The upper body of a guide robot needs four columns between its deck and its head bracket. The deck's top is at z = 0 and the bracket's underside at z = 471. Both are 3 mm sheet with a 5.5 mm hole on each column's axis. The columns stand in a rectangle of 230 x 135 mm.

A shelf with a computer is screwed to each column's inner side at z = 192. Its height may change with the next computer, so please don't tie us to one hole.

Worst loads: 78 N backwards at the top, shared by the four, and about 120 N straight down on each rear column when somebody leans on the head. It is dry inside. We build 300 robots, so 1,200 columns a year.

A shelf that may move calls for a slot instead of a drilled hole. A standard 20 x 20 mm profile with 6 mm slots takes a sliding M5 nut at any height, and it comes ready from stock.

Taken as a plain cantilever, each column bends with 78 / 4 x 471 = 9.2 Nm. The profile's outer walls alone give about 5,000 mm⁴, so the stress is 9200 x 10 / 5000 = 18 MPa. 6063-T6 carries that easily, and the 120 N of compression adds almost nothing.

The work on each piece is then small. It is sawn to 471 mm, and its core, 4.2 mm wide, is tapped M5 to 16 mm at both ends. A 16 mm screw through the 3 mm sheet enters 13 mm. The sawn ends set the head bracket parallel to the deck, so the four must be cut to the same stop.

The model, in build123d:

```python
"""Upright."""

import functools
from build123d import *

CUT = Mode.SUBTRACT
TAP_DRILL = {3: 2.5, 4: 3.3, 5: 4.2, 6: 5}
SLOT_LOW = 135
SLOT_HIGH = 171
PLATE = 3
BASE_T = 4
BASE_Z, FLOOR_Z, DECK_Z, SHELF_Z, HEAD_Z = 25, SLOT_LOW + 1, SLOT_HIGH, 385, 645  # undersides
BASE_TOP, FLOOR_TOP, DECK_TOP, SHELF_TOP, HEAD_TOP = BASE_Z + BASE_T, *(z + PLATE for z in (FLOOR_Z, DECK_Z, SHELF_Z, HEAD_Z))
UPRIGHT_THREAD = 16


def drilled(points, d, z=0, depth=None):
    """Upright holes: through all, or from z up (depth > 0) or down."""
    low, high = (-500, 900) if depth is None else sorted((z, z + depth))
    return [Solid.make_cylinder(d / 2, high - low, Plane((x, y, low))) for x, y in points]


def profile_outline():
    """Slotted profile 20 x 20, slot 6."""
    side = [(3.1, 10), (3.1, 8.2), (5.5, 8.2), (5.5, 6.8), (2.6, 3.9)]
    quarter = [(10, 9.2), (9.2, 10)] + side + [(-x, y) for x, y in side[::-1]]
    return [((x, y), (-y, x), (-x, -y), (y, -x))[k] for k in range(4) for x, y in quarter]


@functools.cache
def make_upright():
    length = HEAD_Z - DECK_TOP
    with BuildPart() as upright:
        with BuildSketch():
            Polygon(profile_outline(), align=None)
            Circle(TAP_DRILL[5] / 2, mode=CUT)
        extrude(amount=length)
        add(drilled([(0, 0)], 5, 0, UPRIGHT_THREAD) + drilled([(0, 0)], 5, length, -UPRIGHT_THREAD), mode=CUT)  # tapped
    return upright.part


result = make_upright()
```
